When the rat in a small four-wheeled car moves to the rear of its cab, the tail drops. This part must catch it. Datum: an M3 hole in the deck's underside on the centreline, 45 mm above the floor; x forward.

- The rear axle is 44 mm ahead of the datum.
- The part stays clear of the floor in normal driving, including after 3 mm steps, and touches within 5° of tilt.
- Load at the floor: 10 N upward, drop included, with 8 N of friction in any direction.
- It must slide on the arena floor without digging in.
- The rear motors leave a gap 47 mm wide around it.
- It is held by a single M3 × 10 screw through the 3 mm deck, with a nut below.
- Ten cars are built a year.

One strip of 1.5 mm steel, laser-cut and bent twice, makes flange, leg and foot. It is blackened against rust.

The leg is 40 mm long and leans 5° back, which puts the heel 4.3 mm above the floor and 59 mm behind the axle. A 3 mm step is cleared, and contact comes at 4.2° of tilt.

Friction bends the leg most: 8 N × 41 mm over a 32 × 1.5 mm section (12 mm³) gives 27 MPa, far under the steel's 235. The 32 mm width leaves over 7 mm to the motors on each side.

The heel has a 3 mm outer radius, and the 14 mm foot rises 15° behind it, so a rounded surface meets the floor instead of a cut edge. The foot narrows to 8 mm at its tip. The flange is 15 mm long, with its hole 5 mm from the front edge, which leaves the nut clear of the bend.

The model, in CadQuery:

```python
"""Skid. A flange under the tail, a leg and a pointed foot that catches the car when the rat sits at the rear of its cab.
x is forward and z up. The origin is the middle of the flange's front edge, on the face that meets the deck; the datum hole is at x = -5."""

import math
import cadquery as cq

M3_CLEAR = 3.4
SKID_W = 32
SKID_T = 1.5
SKID_R = 1.5
SKID_HOLE = 5
SKID_FLANGE, SKID_LEG, SKID_FOOT, SKID_LEAN, SKID_RISE = 15, 40, 14, 85, 15
SKID_TIP_W, SKID_POINT = 8, 8


def polar(radius, degrees):
    return cq.Vector(radius * math.cos(math.radians(degrees)), 0, radius * math.sin(math.radians(degrees)))


front = cq.Vector(0, 0, -SKID_T / 2)
top = front + cq.Vector(-SKID_FLANGE, 0, 0)
heel = top + polar(SKID_LEG, 180 + SKID_LEAN)
toe = heel + polar(SKID_FOOT, 180 - SKID_RISE)
along, normal = polar(1, 180 - SKID_RISE), polar(1, 90 - SKID_RISE)

middle = cq.Wire.makePolygon([front, top, heel, toe]).fillet(SKID_R + SKID_T / 2)
skid = cq.Workplane("YZ").center(0, -SKID_T / 2).rect(SKID_W, SKID_T).sweep(middle)

corners = (
    cq.Workplane(cq.Plane(toe, along, normal))
    .polyline([(0, SKID_TIP_W / 2), (0, SKID_W / 2), (-SKID_POINT, SKID_W / 2)])
    .close()
    .extrude(SKID_T, both=True)
    .mirror("XZ", union=True)
)
hole = cq.Workplane("XY").center(-SKID_HOLE, 0).circle(M3_CLEAR / 2).extrude(-2 * SKID_T)

result = skid.cut(corners).cut(hole)
```
